Needed: a holder for four AA cells (14.5 x 50.5 mm at most) in a toy robot's belly, opening downward. Origin: centre of its front edge at the mouth; y back, z into the robot, in mm.

- Body: opening x ±33.25, y -0.65 to 66.65, and 12.6 across round the screw. Slots along x, 1.8 high from z 7.85, hold the sides at y 14 and 50 (to x ±34.9) and the ends (to y -2.15 and 68.15, x ±30).
- Cells: axes at x ±7.9 and ±23.7, z 9.8.
- Contacts: 0.5 plates with backs at y 6.2 and 63.7; plus poles, in front at x -23.7 and 7.9, stand 0.9 out. Their 3 wide lugs pass z 17.4 to 18.9 and are bent over. The plates are 6.2 wide at each cell; straps at z 6 to 8.2 join those at x ±7.9 in front, and behind those at x -23.7 and -7.9 and those at 7.9 and 23.7.
- Cover: 62.6 wide, z 0.3 to 2.3, ribs to 5.7; 2.3 screw at y 2.4; tongues 6 x 1.8 at x ±15.8, y 65.8.

A fall loads the cover with 160 N. A reversed cell must make no contact. Children change the cells. 100,000 a year.

Everything in this box opens toward the mouth or away from it, except two windows for the cover's tongues, which take a slide. It is injection moulded in ABS with 1.4 mm side walls and a 1.5 mm floor.

A 1.5 mm flange at z 8 fits the body's slots. It stands out 1.7 mm at the sides and 2 mm at the ends. The floor has 3.6 x 0.8 mm slots, through which the contacts' lugs pass to be bent over.

Beside each plus contact stand two shoulders, 6.5 mm apart. A cell's plus pip, 5.5 mm at most, goes between them. A reversed cell's flat end stops on them 0.7 mm short of the pole. Their 30° ramps lead a cell in. A cell outline with plus and minus is sunk 0.3 mm into each bay.

The screw has a boss with a 1.8 mm pilot, joined to the front wall, which shares the cover's load with the tongue windows. Two notches in the front wall let a fingernail under the cover.

The model, in build123d:

```python
"""Battery box."""

import math
from build123d import *

DRAFT = 0.6
PILOT = 1.8
PIN_DRAFT = 0.5
LEAD_IN = 0.3
CELL_L = 50.3
CELL_PITCH = 15.8
CELL_Z = 9.8
CELL_X = [(k - 1.5) * CELL_PITCH for k in range(4)]
BOX_W, BOX_L, BOX_H, BOX_WALL = 66, 66, 18.9, 1.4
BOX_FLANGE_Z = 8
BOX_FLANGE = 1.7
BOX_FLANGE_Y = (4, 56)
BOX_FLANGE_T, BOX_FLOOR, BOX_INNER = 1.5, BOX_H - 1.5, BOX_W / 2 - BOX_WALL - 0.1
END_FLANGE = 2
END_FLANGE_X = 30
CONTACT_T = 0.5
BRIDGE_STRAP = 2.2
LUG_W = 3
LUG_PLAY = 0.3
SPRING_L = 5.3
POLE_H = 0.9
PLUS_TERMINAL, MINUS_TERMINAL = {0: "plus"}, {0: "minus"}  # the pole on each leg, by its x
REAR_BRIDGE, FRONT_BRIDGE = ({-side * CELL_PITCH / 2: "plus", side * CELL_PITCH / 2: "minus"} for side in (1, -1))
SHOULDER_GAP, SHOULDER_W, SHOULDER_H, RAMP_Z, RAMP_ANGLE = 6.5, 2, CONTACT_T + POLE_H + 0.7, 5.4, 30
MARK_W, MARK_L, MARK_BAR, MARK_DEPTH = 8, 30, 1, 0.3  # a sunk cell with its poles in the floor of each bay
BAY_FRONT = 6.2
BAY_REAR = BAY_FRONT + 2 * CONTACT_T + SPRING_L + CELL_L + POLE_H
COVER_Z = 0.3
COVER_T = 2
COVER_SCREW_Y = 2.4
COVER_EAR = 8.6
COVER_PLAY = 0.2
COVER_RIB_T, COVER_RIB_Y, COVER_SEAT = 1.4, 3.3, 5.7  # ribs and the screw's tower end at the seat
TONGUE_W = 6
TONGUE_T = 1.8
NAIL_X = 14
NAIL_W = 8
NAIL_DEPTH = 3.5
LOBE_D, BOSS_D, BOSS_Z = COVER_EAR + 2 * (COVER_PLAY + BOX_WALL + 0.1), 5, 14.2


def slope(degrees):
    return math.tan(math.radians(degrees))


def drafted(plane, outline, length, draft=DRAFT, radius=0):
    """An outline on a plane, extruded so that it narrows by the draft; a negative length runs against the plane's normal."""
    area = sum(a[0] * b[1] - a[1] * b[0] for a, b in zip(outline, outline[1:] + outline[:1]))
    with BuildPart() as block:
        with BuildSketch(plane) as sketch:
            Polygon(*(outline if area > 0 else outline[::-1]), align=None)
            if radius:
                fillet(sketch.vertices(), radius)
        extrude(amount=length, taper=draft)
    return block.part


def along_y(outline, y0, y1, draft=DRAFT, radius=0):
    return drafted(Plane.XZ.offset(-y0), outline, y0 - y1, draft, radius)


def along_z(outline, z0, z1, draft=DRAFT, radius=0):
    return drafted(Plane.XY.offset(z0), outline, z1 - z0, draft, radius)


def rect(u0, u1, v0, v1):
    return [(u0, v0), (u1, v0), (u1, v1), (u0, v1)]


def pin(start, end, d, draft=DRAFT):
    """A boss or a cored hole: d across at start, widening by the draft toward end (narrowing, if the draft is negative)."""
    way = Vector(end) - Vector(start)
    plane = Plane(origin=start, z_dir=way)
    return Solid.make_cone(d / 2, d / 2 + way.length * slope(draft), way.length, plane) if draft else Solid.make_cylinder(d / 2, way.length, plane)


def pilot(mouth, bottom, d=PILOT):
    """A cored hole for a thread-forming screw, d across halfway down, or 6 down in a deeper one."""
    return pin(mouth, bottom, d + min(math.dist(mouth, bottom), 12) * slope(PIN_DRAFT), -PIN_DRAFT)


def lead_in(mouth, inward, d):
    """The countersink at the mouth of a hole."""
    return pin(Vector(mouth) - Vector(inward) * 0.2, Vector(mouth) + Vector(inward) * (LEAD_IN + 0.2), d + 2 * (LEAD_IN + 0.2), -45)


def stone(corners):
    """The smallest solid with flat faces round these corners."""
    with BuildPart() as solid:
        ConvexPolyhedron(corners)
    return solid.part


PLATE_FRONT, PLATE_REAR = BAY_FRONT + CONTACT_T, BAY_REAR - CONTACT_T
REAR_PLACES = [Location((x, PLATE_REAR, BOX_FLOOR), (0, 0, 180)) for x in (-CELL_PITCH, CELL_PITCH)]
PLUS_PLACE, FRONT_PLACE, MINUS_PLACE = (Location((x, PLATE_FRONT, BOX_FLOOR)) for x in (CELL_X[0], 0, CELL_X[3]))
CONTACTS = [*((place, REAR_BRIDGE) for place in REAR_PLACES), (FRONT_PLACE, FRONT_BRIDGE), (PLUS_PLACE, PLUS_TERMINAL), (MINUS_PLACE, MINUS_TERMINAL)]
COVER_INSIDE, COVER_HALF, COVER_REAR = COVER_Z + COVER_T, BOX_INNER - COVER_PLAY, BAY_REAR - COVER_PLAY
TONGUE_X = (-CELL_PITCH, CELL_PITCH)


def tongue_windows():
    return [along_y(rect(x - TONGUE_W / 2 - 0.3, x + TONGUE_W / 2 + 0.3, COVER_INSIDE, COVER_INSIDE + TONGUE_T + 0.4), BOX_L + 1, BAY_REAR - 0.5, 0) for x in TONGUE_X]


def cover_ribs(gap=0):
    """The outlines of the cover's ribs: between the cells, along both sides, and across the front."""
    half, side = COVER_RIB_T / 2 + gap, COVER_HALF - COVER_RIB_T / 2
    return [*(rect(x - half, x + half, COVER_RIB_Y - gap, COVER_REAR - 0.6) for x in (-side, -CELL_PITCH, 0, CELL_PITCH, side)),
            rect(-side - half, side + half, COVER_RIB_Y - gap, COVER_RIB_Y + COVER_RIB_T + gap)]


def front_pocket():
    """Cores out the box's front rim and its lobe from above."""
    top, floor = BOX_FLANGE_Z + 2, COVER_SEAT + COVER_PLAY + BOX_WALL
    with BuildPart() as pocket:
        add(pin((0, COVER_SCREW_Y, top), (0, COVER_SCREW_Y, floor), LOBE_D - 2 * BOX_WALL, -DRAFT))
        split(bisect_by=Plane.XZ.offset(-COVER_SCREW_Y))
        add(along_z(rect(-BOX_INNER, BOX_INNER, BOX_WALL, BAY_FRONT - 1.8), top, floor))
    return pocket.part


def shoulder(side, start):
    """A shoulder beside a plus contact, in the contact's place; its ramp begins at this depth in the box."""
    rise = start + SHOULDER_H / slope(RAMP_ANGLE)
    profile = [(-0.6, start - 0.6 / slope(RAMP_ANGLE)), (SHOULDER_H, rise), (SHOULDER_H, BOX_FLOOR + 0.5), (-0.6, BOX_FLOOR + 0.5)]
    lean = lambda z: (BOX_FLOOR - z) * slope(DRAFT)
    return stone([(side * x, y - CONTACT_T + (lean(CELL_Z) - lean(z)), z - BOX_FLOOR) for y, z in profile for x in (SHOULDER_GAP / 2 + lean(z), SHOULDER_GAP / 2 + SHOULDER_W - lean(z))])


def cell_mark():
    """A cell's outline, its pip toward +y, with a plus and a minus left standing in it."""
    sign, pole = MARK_W / 2, MARK_L / 2 - MARK_W / 2
    with BuildSketch() as mark:
        Rectangle(MARK_W, MARK_L)
        with Locations((0, MARK_L / 2)):
            Rectangle(sign, sign)
        with Locations((0, -pole), (0, pole)):
            Rectangle(sign, MARK_BAR, mode=Mode.SUBTRACT)
        with Locations((0, pole)):
            Rectangle(MARK_BAR, sign, mode=Mode.SUBTRACT)
    return mark.sketch


half, top, deep = BOX_W / 2, BOX_FLANGE_Z + BOX_FLANGE_T, COVER_SEAT + COVER_PLAY
screw = lambda z: (0, COVER_SCREW_Y, z)
lean = BOX_FLOOR * slope(DRAFT)
with BuildPart() as box:
    for z in (0, top):
        add([along_z(rect(-half, half, 0, BOX_L), BOX_FLANGE_Z, z, radius=1.5), pin(screw(BOX_FLANGE_Z), screw(z), LOBE_D, -DRAFT)])
    add(along_z(rect(-half - BOX_FLANGE, half + BOX_FLANGE, *BOX_FLANGE_Y), BOX_FLANGE_Z, top, 0, 1))
    add(along_z(rect(-END_FLANGE_X, END_FLANGE_X, -END_FLANGE, BOX_L + END_FLANGE), BOX_FLANGE_Z, top, 0, 1.5))
    add(along_z(rect(-half + 0.1, half - 0.1, BAY_FRONT - 1.7, BOX_L - 0.6), top, BOX_H, radius=1.5))
    add([along_z(rect(-BOX_INNER, BOX_INNER, BOX_WALL, BAY_REAR), 0, COVER_INSIDE), along_z(rect(-BOX_INNER, BOX_INNER, BOX_WALL, COVER_RIB_Y + 1), 0, deep),
         *(along_z(outline, 0, deep) for outline in cover_ribs(COVER_PLAY)), pin(screw(0), screw(deep), COVER_EAR + 2 * COVER_PLAY + 0.1, -DRAFT), front_pocket()], mode=Mode.SUBTRACT)
    with BuildSketch(Plane.XY.offset(COVER_SEAT)):  # the screw's boss, joined to the wall
        with Locations(Location((0, COVER_SCREW_Y + BOSS_D / 2), 90)):
            SlotCenterToCenter(BOSS_D, BOSS_D)
    extrude(amount=BOSS_Z - COVER_SEAT, taper=DRAFT)
    add([along_z(rect(-BOX_INNER, BOX_INNER, BAY_FRONT - lean, BAY_REAR + lean), 0, BOX_FLOOR), pilot(screw(COVER_SEAT), screw(BOSS_Z - BOX_WALL)), *tongue_windows(),
         *(along_z(rect(x - NAIL_W / 2, x + NAIL_W / 2, -1, BOX_WALL + 1), 0, NAIL_DEPTH) for x in (-NAIL_X, NAIL_X))], mode=Mode.SUBTRACT)  # a nail gets under the cover at these notches
    add(lead_in(screw(COVER_SEAT), (0, 0, 1), PILOT + 0.1), mode=Mode.SUBTRACT)
    for x in (-CELL_PITCH, 0, CELL_PITCH):  # partitions
        add(along_z(rect(x - 0.55, x + 0.55, BAY_FRONT + 2, BAY_REAR - 2), BOX_FLOOR + 0.5, 8.4, 0.5))
    for place, legs in CONTACTS:
        for x, pole in legs.items():
            with Locations(place * Pos(x, 0)):
                if pole == "plus":  # toward a bridge's middle the shoulder begins behind the strap
                    add([shoulder(side, RAMP_Z + (BRIDGE_STRAP + 1.2 if side * x < 0 else 0)) for side in (-1, 1)])
                with Locations((0, -CONTACT_T)):  # a slot for the lug
                    Box(LUG_W + 2 * LUG_PLAY, CONTACT_T + LUG_PLAY, 2, align=(Align.CENTER, Align.MIN, Align.MIN), mode=Mode.SUBTRACT)
    with BuildSketch(Plane.XY.offset(BOX_FLOOR)):
        with Locations(*(Location((x, (BAY_FRONT + BAY_REAR) / 2), 0 if k % 2 else 180) for k, x in enumerate(CELL_X))):
            add(cell_mark())
    extrude(amount=MARK_DEPTH, mode=Mode.SUBTRACT)

result = box.part
```
